- A decorative fin for the shoulder of a toy robot; one drawing must serve both shoulders, 200,000 pieces a year.
- Datum: the shoulder face at x = 0, with x outward. The trunk's two halves close on each other along y and meet at y = 0.
- Opening in the wall: 16.2 mm long in y, 3.25 mm high at its ends and widening by 3.5 degrees a side toward y = 0.
- Pocket behind it: 20.2 mm long, 3.25 mm high at its ends, from x = -5.7 to -3.5.
- Nothing can be reached from inside once the trunk is shut.
- Load: a child pulls with 70 N or twists with 0.45 N m.
- It must have no sharp edge or point, for children from three up.

The halves of the trunk close round the fin, so the wall can hold it without screw or glue. Its root is a T: a neck 16 mm wide and a head 20 mm wide and 2 mm thick, which lies in the pocket. A 70 N pull shears the head's two overhangs over 2 x 2 x 3.2 = 12.8 mm², or 5.5 MPa. ABS carries that easily.

The root is 3.2 mm thick at its ends and about 4.2 in the middle. This taper matches the opening, so both halves close on it with little play.

Outside, the fin is part of an ellipse, 23 mm long and 26 wide, with a 7 mm hole. It is 4.4 mm thick, and its rim and hole are rounded by 1.8 mm for small hands. The edge round the shoulder face stands over 1 mm off the trunk in places, where a finger can find it. Left square, it would miss the need for no sharp edge, so it is rounded by 0.5 mm. The shape is the same toward the front as toward the back, so one piece fits left and right. A simple injection mould parts in the plane that halves its thickness.

The part in CadQuery (millimetres):

```python
"""Fin. Its shoulders lie on x = 0, and its root has a head that stays behind the wall."""

import math
import cadquery as cq

SHUT_OFF = 3.5
FIN_L = 23
FIN_W = 26
FIN_T = 4.4
FIN_HOLE = 7
FIN_HOLE_X = 6.5
FIN_EDGE_R = 0.5
FIN_ROOT, FIN_ROOT_T, FIN_HEAD, FIN_HEAD_X = 16, 3.2, 20, (-5.6, -3.6)


def slope(degrees):
    return math.tan(math.radians(degrees))


end, neck_end = FIN_HEAD_X
fin = (
    cq.Workplane("XY", origin=(0, 0, -FIN_T / 2))
    .moveTo(-2, 0)
    .ellipse(FIN_L + 2, FIN_W / 2)
    .moveTo(FIN_HOLE_X, 0)
    .circle(FIN_HOLE / 2)
    .extrude(FIN_T)
    .faces("<Z or >Z")
    .edges()
    .fillet(FIN_T / 2 - 0.4)
)
fin = fin.intersect(cq.Workplane("XY").box(2 * FIN_L, 2 * FIN_W, 2 * FIN_T, centered=(False, True, True)))
fin = fin.faces("<X").edges().fillet(FIN_EDGE_R)  # round the shoulder face, where a finger can reach

head = (
    cq.Workplane("XY")
    .box(neck_end - end, FIN_HEAD, FIN_ROOT_T, centered=(False, True, True))
    .translate((end, 0, 0))
)
ridge = FIN_ROOT_T / 2 + FIN_ROOT / 2 * slope(SHUT_OFF)  # the root tapers like its notch
root = (
    cq.Workplane("YZ", origin=(neck_end, 0, 0))
    .polyline([
        (0, -ridge),
        (FIN_ROOT / 2, -FIN_ROOT_T / 2),
        (FIN_ROOT / 2, FIN_ROOT_T / 2),
        (0, ridge),
        (-FIN_ROOT / 2, FIN_ROOT_T / 2),
        (-FIN_ROOT / 2, -FIN_ROOT_T / 2),
    ])
    .close()
    .extrude(1.5 - neck_end)
)

result = fin.union(root).union(head)
```
